Under each motor of an aircraft is a round housing, open at the bottom. This part closes it and cools the speed controller inside.
- The housing's rim is 84 mm across, with four M3 threads on a 74 mm circle at 45° to the arm.
- The controller's flat face, 50 × 34 mm, sticks to the part's inner side through a thermal pad. Its long side lies along the arm, 2 mm off centre. Most of its heat leaves this way, into the rotor's downwash.
- Rain that gets into the housing must run out.
- On two of the six arms the part touches a leg when the arm is folded.
- Depots remove it to change the controller. Make 720 a year, as light as possible.

Heat and mass settle this one. A plastic lid would insulate the controller, so I use 5052 sheet and let the whole disc act as the heat sink. At 0.8 mm it weighs π × 42² × 0.8 × 0.0027 = 12 g and lies flat on the rim.

The outline follows the rim at 84 mm. Four 3.4 mm holes clear the M3 screws, which a depot can undo from below. Two 3 mm drains sit 30 mm to each side of the arm's line. The controller reaches only 17 mm out, so they stay open beside it.

Everything is a flat outline, so laser cutting makes it in one step without a tool, and it needs no bends. Black anodising helps it to radiate and resists rain.

The part in CadQuery (millimetres):

```python
"""Pod cover."""

import math
import cadquery as cq

CLEAR = {3: 3.4, 4: 4.5}
POD_D = 84
COVER_T = 0.8
COVER_CIRCLE = 74
DRAIN_D = 3
DRAIN_AT = 30


def polar(r, degrees, across=0):
    c, s = math.cos(math.radians(degrees)), math.sin(math.radians(degrees))
    return r * c - across * s, r * s + across * c


def circle_of(d, count, start=0):
    return [polar(d / 2, start + 360 * k / count) for k in range(count)]


COVER_SCREWS = circle_of(COVER_CIRCLE, 4, 45)

result = (
    cq.Workplane("XY")
    .circle(POD_D / 2)
    .pushPoints(COVER_SCREWS)
    .circle(CLEAR[3] / 2)
    .pushPoints([(0, DRAIN_AT), (0, -DRAIN_AT)])
    .circle(DRAIN_D / 2)
    .extrude(COVER_T)
)
```
